- A 340 kg battery tray rolls out of a cart on two removable rails. This part holds up each rail's outer end and stops the tray there.
- Rail: steel angle 50 x 50 x 6 mm. Datum: its heel and the top of its level leg, the track, which is 100 mm above the floor. The other leg rises 44 mm above the track.
- Rollers run 14 to 32 mm from the heel.
- The tray's leading block lies 33 to 53 mm from the heel, its underside 3 mm above the track. It must meet the stop.
- Loads: about 1 kN down; 500 N from the arriving tray.
- The rails are carried by hand and stand on concrete.
- 200 a year.

One plate across the rail's end can be both leg and stop. It is laser-cut from 6 mm S235 and welded to the angle, so there is no loose piece to lose.

It reaches 100 mm down to the floor and 44 mm above the track, level with the angle's upright leg. The top is 70 mm wide, which catches the whole 20 mm block with room to spare. Below, it widens to 100 mm at the floor. The rollers' load, about 23 mm from the heel, falls inside this footprint.

Strength is no concern: 1 kN on a section of about 500 mm² is 2 MPa. The tray's 500 N, some 24 mm above the track, bends a 50 x 6 mm strip to about 40 MPa.

Three corners are rounded, the outer one at the top to 5 mm and both at the floor to 3 mm, as people handle it.

CAD program (FreeCAD, mm):

```python
"""Extension foot. Stands on the floor, and rises past the track at y = 0 to stop the tray."""

import FreeCAD as App
import Part
from FreeCAD import Vector

HEM = 50
POST = (50, 50, 6)
RAIL_Z = HEM + POST[1]
EXTENSION_W = 100
EXTENSION_T = 6


def outline(*corners):
    """A polygon of corners (u, v) or (u, v, radius)."""
    points = [Vector(c[0], c[1], 0) for c in corners]
    face = Part.Face(Part.makePolygon(points + points[:1]))
    plate = face.extrude(Vector(0, 0, EXTENSION_T))
    for u, v, radius in (c for c in corners if len(c) == 3):
        middle = Vector(u, v, EXTENSION_T / 2)
        upright = [e for e in plate.Edges if e.CenterOfMass.distanceToPoint(middle) < 0.001]
        plate = plate.makeFillet(radius, upright)
    return plate


top = POST[1] - POST[2]
foot = outline((0, top), (0, -RAIL_Z, 3), (EXTENSION_W, -RAIL_Z, 3), (EXTENSION_W - 30, top, 5))

result = foot
Part.show(result)
```
